One bracket has to serve in two places on a hand-built rover model.

**As the antenna's foot:** one side is screwed down on the deck. The opposite side, parallel to it, holds a rod between two M4 nuts. The deck screw's head lies inside the bracket, and its 2.5 mm hex key must reach it from above. A finger may push the rod's tip with 1 N, 35 mm above the bracket.

**As the arm's turret:** one side pivots on an M4 screw. The part between the sides carries a tool on a second M4 screw at right angles. Both nuts lie inside, and must not touch.

- Nuts: 7 mm across flats, 2 mm high. Heads: 7.6 mm across.
- It laps with strips 0.8 mm thick and 9.6 mm wide.
- Bright, rust-free indoors.
- 60,000 a year.

Together the two jobs need three M4 holes: one in each of two parallel ears and one in the base between them. A U from 0.8 mm DC01 steel, 9.6 mm wide, gives that in one progressive die, which pierces, trims and bends it. It is then tumbled and nickel plated.

The turret sets the width. From the middle outward come half the tool's nut (3.5 mm), the pivot's nut (2) and the ear (0.8). That makes 6.3 mm, so 13.2 mm over the ears leaves 0.3 mm between the nuts, with a flat of the tool's nut turned to the pivot.

The ear holes stand 5.6 mm from the base's outside. A 7.6 mm head then ends at 1.8 mm, clear of the bend, which stops at 1.4. The two holes are in line, so the hex key passes through the upper one to the deck screw.

A 1 N push at the antenna's tip acts about 42 mm above the base's hole: 42/0.57 mm³ is some 74 MPa, safe for this steel.

The model, in build123d:

```python
"""Narrow U bracket."""

from collections import namedtuple
from math import radians, tan
from build123d import *

PITCH = 10
T = 0.8  # every strip, bracket, panel and washer is one layer thick
WIDTH = 9.6
HOLE = 4.3  # clearance for M4
BEND_R = 0.6
NARROW_U = 13.2
NARROW_U_HOLE = 5.6
X = Vector(1, 0, 0)
Y = Vector(0, 1, 0)


def setback(angle):
    """From the outside corner of a bend to where its radius ends."""
    return (BEND_R + T) * tan(radians(angle / 2))


Bracket = namedtuple("Bracket", "half holes ears angle ear")
NARROW_U_BRACKET = Bracket(NARROW_U / 2, 1, 2, 90, (NARROW_U_HOLE, NARROW_U_HOLE))
b = NARROW_U_BRACKET

flat = b.half - setback(b.angle)
near, far = (s - setback(b.angle) for s in b.ear)
way = Y.rotate(Axis.X, b.angle)
root = Plane(Y * b.half + way * setback(b.angle), x_dir=X, z_dir=X.cross(way))
with BuildPart() as part:
    with BuildSketch():  # base
        Rectangle(WIDTH, flat, align=(Align.CENTER, Align.MIN))
        if b.ears == 1:
            Circle(WIDTH / 2)
    extrude(amount=T)
    with BuildSketch(Plane((0, flat, T / 2), x_dir=X, z_dir=Y)):  # bend
        Rectangle(WIDTH, T)
    revolve(axis=Axis((0, flat, BEND_R + T), X), revolution_arc=b.angle)
    with BuildSketch(root):  # ear
        Rectangle(WIDTH, far, align=(Align.CENTER, Align.MIN))
        with Locations((0, far)):
            Circle(WIDTH / 2)
        Rectangle(WIDTH, WIDTH, align=(Align.CENTER, Align.MAX), mode=Mode.SUBTRACT)
        with Locations((0, (near + far) / 2)):
            if far > near:
                SlotCenterToCenter(far - near, HOLE, rotation=90, mode=Mode.SUBTRACT)
            else:
                Circle(HOLE / 2, mode=Mode.SUBTRACT)
    extrude(amount=T)
    if b.ears == 2:
        mirror(about=Plane.XZ)
    with GridLocations(0, PITCH, 1, b.holes):
        Hole(HOLE / 2, depth=2 * T)

result = part.part
```
